When a pallet truck lifts, a rod in each fork pushes on a rocker, and the rocker swings two load rollers down.

Datum: the pivot's axis and the fork's middle; x toward the truck, z up, with the roller arm level.
- Pivot: 25 mm pin in bushes 28 mm outside, 20 long, one at each end; the fork's blocks leave 118 mm between them.
- Rod: 25 mm pin, 36 mm from the pivot at 81° above x. The rod's head is 40 wide, has a radius of 18 and pushes toward -x with 37 kN.
- Rollers: 20 mm pin at x = -150, in bushes 23 mm outside, 10 long. Their carriage is 90 mm wide between its outer faces and bears 8.8 kN. The rollers, 70 wide, come within 58 of the pivot's axis.
- Swing: from 4° above level to 47° below.
- Lowered, the fork's top is 55 mm above the pivot and its skids end 20 below. The top is a 6 mm plate with an opening for ears and rollers, 94 wide, from x = -240 to 45.
- 500,000 lifts; 600 rockers a year.

The 37 kN comes in near the middle, but the pivot's bushes and the roller arms that answer it sit far outside, so the metal between them is what matters. A welded rocker would have its seams just there. An investment casting makes hub, ears and arms one piece, and 600 a year pay for the wax tool.

Two ears, 12 mm thick, leave 42 for the rod's head. Two arms, also 12, leave 92 for the roller carriage. A solid hub 116 wide joins them. The pivot's bore leaves little wall, so the hub reaches 52 mm back from its axis, and the thrust passes behind the bore. There each arm is about 46 deep: 4.4 kN x 115 mm gives 120 MPa in plain bending. Local peaks are higher and need a test.

Round the pivot the arms have a radius of 19, and the ears reach out 54, so both stay between skid and fork top.

The steel is 42CrMo4, quenched and tempered. The three bores are ground in line afterwards, because hardening moves them.

CAD program (OpenSCAD, mm):

```openscad
// Rocker. Drawn on its side: x as in the brief, but y is up and z runs across the fork.

$fn = 96;
eps = 0.1;

SIDES = [-1, 1];

function polar(radius, angle, centre = [0, 0]) =
    centre + radius * [cos(angle), sin(angle)];

BUSH = 23;
MAIN_PIN = 25;
MAIN_BUSH = 28;
ROD_EYE_W = 40;  // each rod carries 37 kN at the rated load: 37 MPa in its bushes
LUG_T = 12;
LUG_Y = (ROD_EYE_W + LUG_T) / 2 + 1;
ROCKER = 150;
CRANK = 36;
CRANK_ANGLE = 81;
ROCKER_HALF = 58;
HUB_R = 17;
ARM_R = 19;
// hub and ears reach back to where the arms are deepest
ROCKER_ROOT = [-35, 8];
ROCKER_FILLET = 1.5;
FILLET_STEPS = 10;
// arms and ears are stout along the rod's thrust, and stay between the skids and the fork's top
ARM_NOSE = [7, -2, HUB_R];
EAR_SPREAD = 5;
EYE_R = 18;

crank = polar(CRANK, CRANK_ANGLE);

// A sketch drawn taut round the lobes [u, v, radius].
module belt(lobes) {
    hull()
        for (lobe = lobes)
            translate([lobe[0], lobe[1]])
                circle(lobe[2]);
}

module plate(z, thickness) {
    translate([0, 0, z - thickness / 2])
        linear_extrude(thickness)
            children();
}

module bore(centre, diameter) {
    translate([centre[0], centre[1], -ROCKER_HALF - eps])
        cylinder(h = 2 * (ROCKER_HALF + eps), d = diameter);
}

// Fillet round the hub, rising from a lug's face at z = 0 and rooted in the lug.
module hub_fillet() {
    function flare(i) = let (a = 90 * i / FILLET_STEPS)
        [HUB_R + ROCKER_FILLET * (1 - sin(a)), ROCKER_FILLET * (1 - cos(a))];

    for (i = [0 : FILLET_STEPS - 1]) {
        low = flare(i);
        high = flare(i + 1);
        hull()
            for (centre = [[0, 0], ROCKER_ROOT])
                translate(centre)
                    rotate_extrude()
                        polygon(concat(
                            [[0, -1], [low[0], -1]],
                            i > 0 ? [low] : [[low[0], 0]],
                            [high, [0, high[1]]]
                        ));
    }
}

// The rod's thrust passes from the ears to the arms through solid metal behind the pivot's bore.
module rocker_casting() {
    plate(0, 2 * ROCKER_HALF)
        belt([[0, 0, HUB_R], [ROCKER_ROOT[0], ROCKER_ROOT[1], HUB_R]]);

    for (s = SIDES) {
        plate(s * (ROCKER_HALF - LUG_T / 2), LUG_T)
            belt([
                ARM_NOSE,
                [0, 0, ARM_R],
                [ROCKER_ROOT[0], ROCKER_ROOT[1], ARM_R],
                [-ROCKER, 0, ARM_R]
            ]);

        plate(s * LUG_Y, LUG_T)
            belt(concat(
                [[0, 0, ARM_R]],
                [for (k = SIDES)
                    let (p = polar(k * EAR_SPREAD, CRANK_ANGLE + 90, crank))
                    [p[0], p[1], EYE_R]],
                [[ROCKER_ROOT[0], ROCKER_ROOT[1], ARM_R]]
            ));
    }

    for (m = [0, 1])
        mirror([0, 0, m]) {
            translate([0, 0, LUG_Y + LUG_T / 2])
                hub_fillet();
            for (z = [LUG_Y - LUG_T / 2, ROCKER_HALF - LUG_T])
                translate([0, 0, z])
                    mirror([0, 0, 1])
                        hub_fillet();
        }
}

difference() {
    rocker_casting();
    bore([0, 0], MAIN_BUSH);
    bore(crank, MAIN_PIN);
    bore([-ROCKER, 0], BUSH);
}
```
